This housing links a robot's upper arm to its rolling forearm, swinging 283° in a fork 105 mm wide under 137 N m at peak, rinsed with water. From the swing axis and mid-plane it meets: on the left, a gear 72 mm across, its output face 34.5 mm out, with a 54 mm pilot, eight M6 on 34 mm, a 5 mm dowel at radius 23 mm and an 86 mm seal; on the right, a 65 × 7 mm bearing behind a 4 mm seal, and a keyed cable drum with a 62.2 mm collar; in front, on an axis 35 mm higher, the roll gear's 86 mm flange, 60 mm ahead, with eight M4 on 78 mm, and the forearm from 77.5 mm. Inside go the roll motor, 42 mm square and 80 mm long, 50.7 mm below the roll axis and 1.8 mm to the right, its flange 30 mm ahead, on a plate with three M4, and a harness anchor with two M3, all wired from behind; 3,000 a year.

Two crossed axes, a motor and a wiring space in one closed shape make this a cored casting: A356, gravity die cast round two sand cores, aged to T6, then milled and painted. General walls are 4 mm.

Two round hubs, 98 mm across, end 102 mm apart and leave 1.5 mm to each cheek. The left one is a cup round the gear. Its output screws pull on a 6.5 mm web, and 137 N m over eight M6 at 17 mm radius is 1.0 kN each, which friction can carry.

A 9 mm deck holds the roll gear, sunk 16 mm behind the front rim so that the joint stays short. The motor's plate sits on a ledge beside the motor instead of on a full wall, so motor and belt go in from the rear and wires pass by. Solid through to the front skin, the ledge would be about 26 mm thick among 4 mm walls, and would shrink porous inside, beside its M4 threads. So the core runs on ahead of the ledge and under the roll gear's recess. It leaves the ledge 12 mm thick, 2 mm more than its tapping holes are deep, and the walls there 4 mm, or about 8 mm at the front rim and at the sides, where a zero mark is cut in.

The motor ends 50 mm behind the swing axis. The body runs on to 56 mm, tapering 4° a side to a rim for a gasketed cover.

CAD program (build123d, mm):

```python
"""Elbow housing."""

import math
from collections import namedtuple
from build123d import *

UPPER_ARM = 440
ELBOW_RISE = 35
WALL = 4
RIM = 5
STOCK = 2
PRINT = 25
GAP = 1.5  # between two links
LEAD, BREAK = 0.5, 0.4  # lead-in chamfer, and the chamfer of a cut edge that a hand meets
BOND = 0.02
PITCH = {3: 0.5, 4: 0.7, 5: 0.8, 6: 1, 8: 1.25, 10: 1.5, 12: 1.75}
CLEAR = {3: 3.4, 4: 4.5, 5: 5.5, 6: 6.6, 8: 9, 10: 11, 12: 13.5}
BEARINGS = {"684": (4, 9, 4), "688": (8, 16, 5), "6800": (10, 19, 5), "6803": (17, 26, 5), "6806": (30, 42, 7), "6810": (50, 65, 7)}
SEAL_RISE, SEAL_W = 14, 7  # a gear's lip seal: its outside less its bore, and the depth of its seat
THIN_SEAL_W = 4  # the seal in front of a stub's bearing
MARK_W = 2.5  # a zero mark on each side of every joint; a key of this width enters both at zero
UP = (Align.CENTER, Align.CENTER, Align.MIN)


def polar(r, degrees, about=(0, 0)):
    return about[0] + r * math.cos(math.radians(degrees)), about[1] + r * math.sin(math.radians(degrees))


def ring(circle, count, start=0):
    return tuple(polar(circle / 2, start + 360 * k / count) for k in range(count))


def corners(x, y):
    return (x, -y), (x, y), (-x, y), (-x, -y)


def oblong(length, width, r):
    """Outline of a rounded rectangle."""
    return tuple((x, y, r) for x, y in corners(length / 2 - r, width / 2 - r))


def frame(origin, z, x):
    return Plane(origin, x_dir=x, z_dir=z).location


def lift(z):
    return Pos(0, 0, z)


FLIP = Rot(180, 0, 0)
Bolts = namedtuple("Bolts", "m points")
SHIM = 0.5
Stage = namedtuple("Stage", "wave bore key spigot cap_t hub_d collar_d bearing bearing_z pilot pilot_z end_d end_z shim", defaults=(0,))
MAIN_STAGE = Stage((-19, -5), 14, 5, 4, 5, 34, 19.5, "6803", 1, "688", -34, 14, 22)
BEND_STAGE = Stage((-12, -5), 6, 2, 3.5, 2.5, 22, 12, "6800", -3.5, "684", -21, 8, 11)
ROLL_STAGE = BEND_STAGE._replace(collar_d=10, bearing="688", bearing_z=7.5, pilot_z=-20, end_d=6, end_z=39, shim=SHIM)
Gear = namedtuple("Gear", "size ratio flange_d flange_t body_d length hub_t bolts out_d out pin stage tube tilt grams sunk", defaults=(0,))
GEARS = {
    "J1": Gear(25, 80, 126, 10, 104, 36, 14, Bolts(5, ring(115, 12, 15)), 84, Bolts(6, ring(44, 12, 15)), (5, 34, 0), BEND_STAGE, (38, 28, 9), 400, 2100, 8.5),
    "J2": Gear(32, 80, 110, 10, 90, 58, 14, Bolts(5, ring(100, 12, 15)), 70, Bolts(8, ring(45, 8, 22.5)), (5, 30, 0), MAIN_STAGE, None, 250, 2100),
    "J3": Gear(25, 80, 93, 15, 72, 43, 14, Bolts(5, ring(83, 12, 15)), 54, Bolts(6, ring(34, 8, 22.5)), (5, 23, 0), MAIN_STAGE, None, 140, 1150),
    "J4": Gear(17, 50, 86, 8, 70, 32, 12, Bolts(4, ring(78, 8, 22.5)), 56, Bolts(4, ring(32, 8, 22.5)), (4, 23, 0), BEND_STAGE, (30, 20, 17.5), 124, 900),
    "J5": Gear(17, 80, 70, 3.5, 54, 26, 9, Bolts(3, ring(62, 6)), 40, Bolts(4, ring(32, 6, 30)), (4, -16, 0), BEND_STAGE, None, 60, 420),
    "J6": Gear(14, 50, 56, 22, 56, 25, 9, Bolts(3, ring(49, 6)), 40, Bolts(3, ring(32.5, 8, 22.5)), (4, 15.75, 0), ROLL_STAGE, None, 50, 340),
}
OUT_PILOT = 2
OUT_PIN = 6
Frame = namedtuple("Frame", "side round corner pilot bolts shaft shaft_l cap_l plate_t ears")
FRAME_42 = Frame(42, 47, 54, 30, Bolts(3, ring(48, 4, 45)), 8, 13, 16, 3, Bolts(3, corners(7, 29)))
Stub = namedtuple("Stub", "bearing seal flange_d flange_t pilot wall bolts")
MAIN_STUB = Stub("6810", 55, 88, 4, 68, 10, Bolts(5, ring(78, 6, 30)))
COLLAR = 1.5
Coil = namedtuple("Coil", "hand clock laps length")
COILS = {"J2": Coil(-1, 270, 1, 445), "J3": Coil(1, 285, 2, 505)}
DRUM_SEAT, DRUM_KEY, DRUM_KEY_R, HUB_LIP = 62.5, 5, 29.5, 3  # the recess for its collar, and the notch for its key, in the lip behind the stub's bearing
ELBOW_ROWS = [(0, -51, 90, 50, 20), (28, -49, 88.5, 49.3, 24), (52, -41, 86, 48.7, 35), (78, -14, 83.5, 48, 47)]  # the last is the corner radius
ELBOW_BACK, ELBOW_TAPER, ELBOW_FRONT, ELBOW_HUB_R = -56, 4, 76, 49
J4_DECK, J4_SEAT, J4_TUB_R, J4_MOTOR_X, J4_SWING = 51, 60, 44, 30, 2
J4_LEDGE, J4_BOLTS = (29, 73, 21, 32), Bolts(4, ((36, 25.5), (51, 25.5), (66, 25.5)))  # the J4 motor's plate lies on a ledge beside the motor
Fork = namedtuple("Fork", "axis at toward half rim stub")
ELBOW = Fork("J3", (0, UPPER_ARM), (0, 0, -1), 51, 84, MAIN_STUB)
Cover = namedtuple("Cover", "outline high edge wall m screws panel drops port root", defaults=((), 0, 0))  # root: the radius of its inside corners
J3_LOBE = (0, 0, 57)
BACK_H, BACK_W, BACK_R = (size + 2 * ELBOW_BACK * math.tan(math.radians(ELBOW_TAPER)) for size in (ELBOW_ROWS[0][2] - ELBOW_ROWS[0][1], 2 * ELBOW_ROWS[0][3], 2 * ELBOW_ROWS[0][4]))
BACK_OUTLINE = oblong(BACK_H, BACK_W, BACK_R / 2)
ELBOW_COVER = Cover(BACK_OUTLINE, 20, 13, 2.5, 4, tuple(zip(BACK_OUTLINE, (-45, 45, 135, -135))), None, root=1.25)
INSET = {3: 4, 4: 5}  # a cover screw from the edge, and the radius of its boss
J4_FACE = frame((J4_SEAT, 0, ELBOW_RISE), (-1, 0, 0), (0, 0, -1)) * Rot(0, 0, J4_SWING)
BACK_FACE = frame((ELBOW_BACK, 0, (ELBOW_ROWS[0][1] + ELBOW_ROWS[0][2]) / 2), (-1, 0, 0), (0, 0, 1))


def seat_y(fork):
    """The floor of a cheek, on which gear or stub sits."""
    return fork.half + GAP + fork.stub.wall


def flank(hand, y):
    """On the axis of the link inside a fork, looking out of one side."""
    return frame((0, hand * y, 0), (0, hand, 0), (1, 0, 0))


def straights(outline, grow=0):
    """The straights of a band laid anticlockwise round circles; one of negative radius presses in from outside."""
    found = []
    for a, b in zip(outline, outline[1:] + outline[:1]):
        normal = math.degrees(math.atan2(b[1] - a[1], b[0] - a[0]) - math.acos((a[2] - b[2]) / math.dist(a[:2], b[:2])))
        found.append((polar(a[2] + grow, normal, a), polar(b[2] + grow, normal, b)))
    return found


def band(outline, grow=0):
    """The face inside an outline."""
    lines = straights(outline, grow)
    with BuildSketch() as face:
        with BuildLine():
            for (start, end), (following, _) in zip(lines, lines[1:] + lines[:1]):
                TangentArc(end, following, tangent=Line(start, end) % 1)
        make_face()
    return face.sketch


def chamfered(profile):
    """The corners (r, z) of a turned profile; a third number chamfers that corner."""
    points = []
    for before, corner, after in zip(profile[-1:] + profile[:-1], profile, profile[1:] + profile[:1]):
        shares = [(other, corner[2] / math.dist(corner[:2], other[:2])) for other in (before, after)] if corner[2:] else [(corner, 0)]
        points += [tuple(corner[k] + (other[k] - corner[k]) * share for k in (0, 1)) for other, share in shares]
    return points


def revolved(profile):
    """A body of revolution about z."""
    with BuildPart() as piece:
        with BuildSketch(Plane.XZ):
            with BuildLine():
                Polyline(*chamfered(profile), close=True)
            make_face()
        revolve(axis=Axis.Z)
    return piece.part


def disc(at, d, z0, z1, mode=Mode.ADD, points=((0, 0),)):
    """Adds or cuts cylinders along the z of a frame."""
    with Locations(*[at * Pos(x, y, z0) for x, y in points]):
        Cylinder(d / 2, z1 - z0, align=UP, mode=mode)


def slab(at, sketch, z0, z1, mode=Mode.ADD, taper=0):
    """Adds or cuts a sketch, extruded along the z of a frame."""
    extrude(at * lift(z0) * sketch, z1 - z0, dir=Plane(at).z_dir, taper=taper, mode=mode)


Facing = namedtuple("Facing", "at outline wide island broken", defaults=(12, False, True))
Pad = namedtuple("Pad", "at points length width")  # spot faces, drawn out along x
Seat = namedtuple("Seat", "at d depth raw fit in_line lead", defaults=(False, False, True))
BackFace = namedtuple("BackFace", "at d depth bore")  # a seat for screw heads on the far side of a wall
Holes = namedtuple("Holes", "at points d depth")
Taps = namedtuple("Taps", "at points m depth fine", defaults=(None,))
Reamed = namedtuple("Reamed", "at points d depth")  # H7, for dowels
Mouths = namedtuple("Mouths", "at points d")  # the broken edges of holes that lie open
Groove = namedtuple("Groove", "at d width depth")  # a ring groove outside that diameter
Mark = namedtuple("Mark", "at length depth")  # a zero mark, along x


def pitch_of(taps):
    return taps.fine or PITCH[taps.m]


def pilot_depth(taps):
    return taps.depth + 2 * pitch_of(taps)


def cutters(f):
    """What a feature takes away."""
    if isinstance(f, Facing):
        face = band(f.outline, 7) - band(f.outline, -f.wide - 1) if f.island else band(f.outline, 7)
        return [f.at * Solid.extrude(face.face(), (0, 0, 4 * STOCK))]
    if isinstance(f, Seat):
        r = f.d / 2
        mouth = [(r, -LEAD), (r + LEAD, 0), (r, 0)] if f.fit and f.lead else []
        return [f.at * revolved([(0, -f.depth), (r, -f.depth), *mouth, (r, STOCK + 1), (0, STOCK + 1)])]
    if isinstance(f, BackFace):
        return [f.at * lift(-f.depth - 2 * STOCK) * Solid.make_cylinder(f.d / 2, 2 * STOCK)]
    if isinstance(f, Groove):
        return [f.at * revolved([(f.d / 2, -f.depth), (f.d / 2 + f.width, -f.depth), (f.d / 2 + f.width, 1), (f.d / 2, 1)])]
    if isinstance(f, Mark):
        return [f.at * lift(-f.depth) * Solid.extrude(band(((0, 0, MARK_W / 2), (f.length, 0, MARK_W / 2))).face(), (0, 0, f.depth + STOCK))]
    if isinstance(f, Pad) and f.length:
        tool = Solid.extrude(band(((-f.length / 2, 0, f.width / 2), (f.length / 2, 0, f.width / 2))).face(), (0, 0, 3 * STOCK))
    elif isinstance(f, Pad):
        tool = Solid.make_cylinder(f.width / 2, 6 * STOCK)
    elif isinstance(f, Holes):
        tool = lift(-f.depth) * Solid.make_cylinder(f.d / 2, f.depth + 1)
    elif isinstance(f, Mouths):
        tool = revolved([(0, -f.d / 2 - BREAK), (f.d / 2 + 2 * BREAK, BREAK), (0, BREAK)])
    elif isinstance(f, Reamed):
        r = f.d / 2
        tool = revolved([(0, -f.depth - 0.6), (r - 0.1, -f.depth - 0.6), (r - 0.1, -f.depth), (r, -f.depth), (r, 1), (0, 1)])
    else:
        r, core = f.m / 2, (f.m - pitch_of(f)) / 2
        tool = revolved([(0, -pilot_depth(f)), (core, -pilot_depth(f)), (core, -f.depth), (r, -f.depth), (r, 1), (0, 1)])
    return [f.at * Pos(x, y) * tool for x, y in f.points]


def machine(features):
    """Cuts the features from the piece that is being built."""
    add([tool for f in features for tool in cutters(f)], mode=Mode.SUBTRACT)


def border(shape, at):
    """The outer edge of the widest flat face that lies in a frame."""
    flats = [face for face in shape.faces().filter_by(Plane(at)) if abs(Plane(at).to_local_coords(face.center()).Z) < 0.01]
    return max((face.outer_wire() for face in flats), key=lambda wire: wire.length)


def round_outline(r):
    return (-0.5, 0, r), (0.5, 0, r)


def cover_screws(cover):
    return tuple(polar(circle[2] - INSET[cover.m], angle, circle) for circle, angle in cover.screws)


def notches(cover, r):
    """An outline from each screw out through the cover's edge."""
    return [((*at, r), (*polar(20, angle, at), r)) for at, (_, angle) in zip(cover_screws(cover), cover.screws)]


def opening(cover):
    """The clear way inside a rim and its screw bosses."""
    with BuildSketch() as face:
        add(band(cover.outline, -RIM))
        for boss in notches(cover, INSET[cover.m]):
            add(band(boss), mode=Mode.SUBTRACT)
    return face.sketch


def rim_features(at, cover):
    return [Facing(at, cover.outline), Taps(at, cover_screws(cover), cover.m, 2 * cover.m - 0.5)]


def faced(skin, cores, features):
    """A casting with its rims milled flat, and their edges broken."""
    rims = [f for f in features if isinstance(f, Facing)]
    with BuildPart() as piece:
        add(skin)
        for core in cores:
            add(core, mode=Mode.SUBTRACT)
        for rim in rims:
            machine([rim])
        chamfer([edge for rim in rims if rim.broken for edge in border(piece.part, rim.at).edges()], BREAK)
    return piece.part


def output_y(fork):
    """Where a gear's output face meets the link inside the fork."""
    return seat_y(fork) + GEARS[fork.axis].flange_t - GEARS[fork.axis].length


def web(gear):
    """The wall that an output's screws go through."""
    return gear.out.m + 0.5


def hub_bores(fork):
    """The seal's seat on the gear's side, and the way through on the stub's side."""
    return GEARS[fork.axis].body_d + SEAL_RISE, BEARINGS[fork.stub.bearing][1] - (5 if fork.stub is MAIN_STUB else 2)


def bearing_depth(stub):
    """The seat of a stub's bearing and seal in the link."""
    return THIN_SEAL_W + 1.5 + BEARINGS[stub.bearing][2]


def shape_hub_core(fork):
    """Leaves the two hubs of the link inside a fork standing in its core, and gives the core its print."""
    gear, (mouth, way), boss = GEARS[fork.axis], hub_bores(fork), fork.half - bearing_depth(fork.stub) - HUB_LIP
    disc(flank(1, 0), mouth + 2 * WALL, fork.half - SEAL_W - WALL, fork.half + 5, Mode.SUBTRACT)
    disc(flank(1, 0), gear.body_d + 2 + 2 * WALL, output_y(fork) - web(gear) - 1, fork.half + 5, Mode.SUBTRACT)
    disc(flank(-1, 0), way + 15, boss, fork.half + 5, Mode.SUBTRACT)
    disc(flank(-1, 0), way - 2 * STOCK, boss - 2, fork.half + PRINT)


def hub_cup(fork):
    """The recess that takes the gear, as cast."""
    r, floor = GEARS[fork.axis].body_d / 2 + 0.5 - STOCK, output_y(fork) + OUT_PILOT + 1
    return flank(1, 0) * revolved([(0, floor), (r, floor), (r + 1.2, fork.half + PRINT), (0, fork.half + PRINT)])


def output_features(at, gear, deep, wall, sealed=True):
    """The recess for a gear whose output face lies deep under a face: seal seat, pilot, screw holes and dowel hole."""
    raw, face = gear.body_d + 2 - 2 * STOCK, at * lift(-deep)
    room = [Seat(at, gear.body_d + SEAL_RISE, SEAL_W, raw, True), Seat(at, gear.body_d + 2, deep - OUT_PILOT, raw)] if sealed else []
    return [*room, Seat(face * lift(OUT_PILOT), gear.out_d, OUT_PILOT, 0, True), Holes(face, gear.out.points, CLEAR[gear.out.m], wall + STOCK),
            Reamed(face, [gear.pin[1:]], gear.pin[0], OUT_PIN if gear.tube else wall + STOCK)]  # blind where the link holds the dowel


def hub_features(fork, r):
    gear, (_, way), deep = GEARS[fork.axis], hub_bores(fork), bearing_depth(fork.stub)
    left, right = flank(1, fork.half), flank(-1, fork.half)
    return [Facing(left, round_outline(r), r - gear.body_d / 2 + 1), *output_features(left, gear, fork.half - output_y(fork), web(gear)),
            Facing(right, round_outline(r), r - way / 2 + STOCK), Seat(right, way, deep + 4, way - 2 * STOCK), Seat(right, BEARINGS[fork.stub.bearing][1] + BOND, deep, way, True),
            Seat(flank(-1, 1 + web(gear) - output_y(fork)), way - 0.4, 1, 0)]


def drum_face(fork):
    """On the shoulder of the stub's bearing in the link, x toward the drum's key and tie."""
    return flank(-1, fork.half - bearing_depth(fork.stub)) * Rot(0, 0, COILS[fork.axis].clock)


def drum_features(fork):
    at = drum_face(fork)
    return [Seat(at, DRUM_SEAT, COLLAR, hub_bores(fork)[1]), Pad(at * lift(-HUB_LIP - 1), ((DRUM_KEY_R, 0),), 0, DRUM_KEY)]


def elbow_body(wall=0):
    """Square at the elbow axis, round where the forearm begins, and tapered to the rear cover."""
    with BuildPart() as shell:
        sections = [frame((x, 0, (low + high) / 2), (1, 0, 0), (0, 0, 1)) * band(oblong(high - low, 2 * half, r), -wall) for x, low, high, half, r in ELBOW_ROWS]
        loft(sections)
        extrude(-sections[0].face(), STOCK - ELBOW_BACK - 3.5 * wall, taper=ELBOW_TAPER)
    return shell.part


def elbow_housing_skin():
    y = ELBOW.half + STOCK
    with BuildPart() as skin:
        add(elbow_body())
        add(flank(1, 0) * revolved([(0, -y - 1.5), (ELBOW_HUB_R, -y), (ELBOW_HUB_R, y), (0, y + 1.5)]))
    return skin.part


LEDGE_FACE = J4_FACE * lift(J4_SEAT - J4_MOTOR_X - FRAME_42.plate_t)
ELBOW_POST = BACK_FACE * Pos(53, -15)  # carries a cable anchor
LEDGE_TAPS = Taps(LEDGE_FACE, J4_BOLTS.points, J4_BOLTS.m, 8.5)


def elbow_housing_cores():
    with BuildPart() as core:
        add(elbow_body(WALL))
        split(bisect_by=Plane.YZ.offset(J4_DECK), keep=Keep.BOTTOM)
        with BuildPart():  # runs on under the roll gear's recess: set back, as the skin slopes there, and kept a wall away from the zero mark
            add(Pos(-WALL / 2, 0) * elbow_body(WALL))
            with Locations((J4_DECK - 1, 0, 2)):
                Box(ELBOW_FRONT - 2 * WALL - J4_DECK + 1, 82, 60, align=(Align.MIN, Align.CENTER, Align.MAX), mode=Mode.INTERSECT)
            disc(J4_FACE, 2 * (J4_TUB_R + WALL), J4_SEAT - ELBOW_FRONT, J4_SEAT - J4_DECK + 2, Mode.SUBTRACT)
        shape_hub_core(ELBOW)
        slab(BACK_FACE, opening(ELBOW_COVER), -12.5, PRINT)
        disc(flank(1, 0), 2 * ELBOW_HUB_R - 3, ELBOW.half - SEAL_W - WALL - 0.5, ELBOW.half + 5, Mode.SUBTRACT)
        disc(J4_FACE, 45, -5, 10)
        disc(J4_FACE, 2 * J4_TUB_R, J4_SEAT - ELBOW_FRONT - PRINT, -STOCK)
        x0, x1, y, _ = J4_LEDGE
        slab(LEDGE_FACE * Pos((x0 + x1) / 2, y + 20), band(oblong(x1 - x0, 40, 9)), -12, 1, Mode.SUBTRACT)  # the core passes ahead of the ledge too
        slab(ELBOW_POST * Pos(4, 0), band(oblong(16, 17, 3)), -10, STOCK, Mode.SUBTRACT)
    return [core.part, hub_cup(ELBOW)]


def elbow_housing_features():
    gear, front, (x0, x1, _, y) = GEARS["J4"], J4_FACE * FLIP, J4_LEDGE
    return [*hub_features(ELBOW, ELBOW_HUB_R), *drum_features(ELBOW),
            Facing(front * lift(ELBOW_FRONT - J4_SEAT), round_outline(50), broken=False), Seat(front * lift(STOCK), gear.flange_d, STOCK, 45, True, lead=False),
            Taps(front, gear.bolts.points, 4, J4_SEAT - J4_DECK + 1.5), *rim_features(BACK_FACE, ELBOW_COVER), Pad(LEDGE_FACE, (((x0 + x1) / 2, y - 9.7),), x1 - x0 - 12, 20),
            Pad(ELBOW_POST, ((0, 0),), 0, 20), Taps(ELBOW_POST, ANCHOR_BOLTS.points, ANCHOR_BOLTS.m, 6),
            Mark(flank(1, ELBOW_ROWS[-1][3]) * Pos(J3_LOBE[2], 0), 7, 3), Mark(frame((ELBOW_FRONT, ELBOW_ROWS[-1][3], ELBOW_RISE), (0, 1, 0), (-1, 0, 0)), 8, 1)]


ANCHOR_BOLTS = Bolts(3, ((0, -4), (0, 4)))
skin = elbow_housing_skin()
cores = elbow_housing_cores()
features = [*elbow_housing_features(), LEDGE_TAPS]

with BuildPart() as piece:
    add(faced(skin, cores, features))
    machine([f for f in features if not isinstance(f, Facing)])

result = piece.part
```
